A drone's airframe is pulled down on its landing stand by draw latches, and each latch needs something on the airframe to pull on. The place for it is a box beam 20 mm wide and 35 mm high, its long edges rounded to a radius of 2 mm, with an upright M5 thread in the middle of its top. The latch's wire loop comes from below: its 3 mm crossbar lies level along the beam, 16 mm out from the beam's centreline and 27 mm below its top, between side wires 26.2 mm apart. It can pull down with 900 N, and must lift out by hand when the latch is opened. Spray and wash water reach it; 40,000 are needed a year.

Every feature except the screw hole has the same section along the beam, so this is an extrusion in 6063-T6, sawn to 24 mm. That leaves 1.1 mm to each side wire of the loop. A 4 mm plate lies on the beam and takes the M5 screw; a 4 mm face hangs down the beam's side and ends in a hook that opens upward. The hook is 4 mm wide for the 3 mm bar, with a lip 4 mm high, so the bar stays in under pull and lifts out when slack.

The pull presses the plate down on the beam and the face against its side, so the screw carries only a small share. The bar pulls 4 mm outside the middle of the face: 900 N × 4 mm on 24 × 4 mm gives 56 MPa of bending, plus 9 MPa of tension. That is well under the alloy's yield.

The model, in CadQuery:

```python
"""Keeper. The hook on the side beam that a hasp of the stand draws on."""

import cadquery as cq

KEEPER_L = 24
KEEPER_T = 4
HOOK_Z = -28.5
# corners (y, z, radius)
KEEPER_SECTION = [(-9, 0, 0.5), (10, 0, 0.5), (10, HOOK_Z - 4, 2), (21, HOOK_Z - 4, 4), (21, HOOK_Z + 4, 1), (18, HOOK_Z + 4, 1), (18, HOOK_Z, 1.4),
                  (14, HOOK_Z, 1.4),
                  (14, KEEPER_T + 5, 1.5), (10, KEEPER_T + 5, 1.5), (10, KEEPER_T, 1), (-9, KEEPER_T, 1.5)]

part = (
    cq.Workplane("YZ")
    .workplane(offset=-KEEPER_L / 2)
    .polyline([(y, z) for y, z, _ in KEEPER_SECTION])
    .close()
    .extrude(KEEPER_L)
)
for y, z, radius in KEEPER_SECTION:
    part = part.edges(cq.selectors.NearestToPointSelector((0, y, z))).fillet(radius)

result = part.cut(cq.Workplane("XY").circle(5.5 / 2).extrude(KEEPER_T))
```
